- Needed: 20,000 a year, for the joint of a pair of hedge shears. It joins two steel levers that swing on each other, and must not turn in the lower one.
- Heights are from the plane where the levers slide.
- Below: the lower lever, 6 mm thick, with a 10.5 mm square hole, corners R2.2. Under it sits a disc spring, 25 mm outside, 12.2 mm hole, 1.1 mm high as set and 0.9 mm when flat. The part holds the spring up.
- Above: the upper lever's round 10.5 mm hole, up to 5 mm; a 2 mm washer; an M10 × 1.5 lock nut, 8.4 mm high. The nut needs spare travel for wear.
- Loads: 3.2 kN across the sliding plane; 830 N along the axis, up to 1.4 kN in the heaviest cuts.
- The underside rubs along wet hedges.

The cut must cross the joint on plain steel, not on a thread. So a 10.35 mm journal spans the sliding plane and runs in the upper hole with 0.15 mm of play: 3200/84 mm² ≈ 38 MPa in shear.

Below it is a square neck, 10.35 mm across flats and 12 mm over its rounded corners, which keys in the lower lever and passes through the spring. It stops 1 mm short of the sliding plane, so its corners stay out of the round hole even when the spring goes flat.

The thread starts 1 mm below the nut's seat, which leaves that much for taking up wear. The end stands 2.5 mm past the nut.

The 20 mm head is a low dome, with no corners to catch twigs. Head and neck are cold-headed from 23MnB4 and the thread is rolled. Treatment to class 10.9 and phosphate with oil follow.

The model, in FreeCAD:

```python
"""Pivot bolt. Cold-headed. Its plain journal crosses between the blades and carries the cut; the thread holds only the nut."""

import math

import FreeCAD as App
import Part
from FreeCAD import Vector

THICK = 6
SEAT = 5
PIVOT_D = 10
PIVOT_PITCH = 1.5
PIVOT_HOLE = 10.5
JOURNAL_D, NECK_D, SET_ROOM, RUN_OUT, BOLT_L = PIVOT_HOLE - 0.15, 12, 1, 1.5, 25
HEAD_D, HEAD_H, HEAD_RIM, HEAD_R = 20, 4.5, 1.5, 0.5
SPRING_H = 1.1
BLANK_D = PIVOT_D - 0.65 * PIVOT_PITCH
HEAD_AT = THICK + SPRING_H
NECK_L, JOURNAL_TO = HEAD_AT - SET_ROOM, HEAD_AT + SEAT - SET_ROOM / 2
THREAD_FROM = JOURNAL_TO + RUN_OUT


def bolt_blank():
    """Head, neck, journal and thread blank, turned about Z; the head bears on z = 0."""
    half_angle = math.atan2(HEAD_H - HEAD_RIM, HEAD_D / 2)
    dome_r = HEAD_D / 2 / math.sin(2 * half_angle)
    dome_mid = Vector(dome_r * math.sin(half_angle), 0, -HEAD_H + dome_r * (1 - math.cos(half_angle)))
    dome_top = Vector(0, 0, -HEAD_H)
    rim = Vector(HEAD_D / 2, 0, -HEAD_RIM)
    dome = Part.Arc(dome_top, dome_mid, rim).toShape()
    sides = Part.makePolygon([
        rim,
        Vector(HEAD_D / 2, 0, 0),
        Vector(NECK_D / 2, 0, 0),
        Vector(NECK_D / 2, 0, NECK_L - HEAD_R),
        Vector(JOURNAL_D / 2, 0, NECK_L),
        Vector(JOURNAL_D / 2, 0, JOURNAL_TO),
        Vector(BLANK_D / 2, 0, THREAD_FROM),
        Vector(BLANK_D / 2, 0, BOLT_L),
        Vector(0, 0, BOLT_L),
        dome_top,
    ])
    profile = Part.Face(Part.Wire([dome] + sides.Edges))
    blank = profile.revolve(Vector(0, 0, 0), Vector(0, 0, 1), 360)
    # The two full circles at the head's outer diameter
    rim_edges = [
        e for e in blank.Edges
        if len(e.Vertexes) == 1
        and abs(math.hypot(e.Vertexes[0].X, e.Vertexes[0].Y) - HEAD_D / 2) < 1e-4
    ]
    return blank.makeFillet(HEAD_R, rim_edges)


neck_square = Part.makeBox(JOURNAL_D, JOURNAL_D, NECK_L, Vector(-JOURNAL_D / 2, -JOURNAL_D / 2, 0))
neck_cut = Part.makeCylinder(HEAD_D / 2, NECK_L).cut(neck_square)
thread = Part.makeCylinder(PIVOT_D / 2, BOLT_L - THREAD_FROM, Vector(0, 0, THREAD_FROM))

result = bolt_blank().cut(neck_cut).fuse(thread).removeSplitter()
Part.show(result)
```
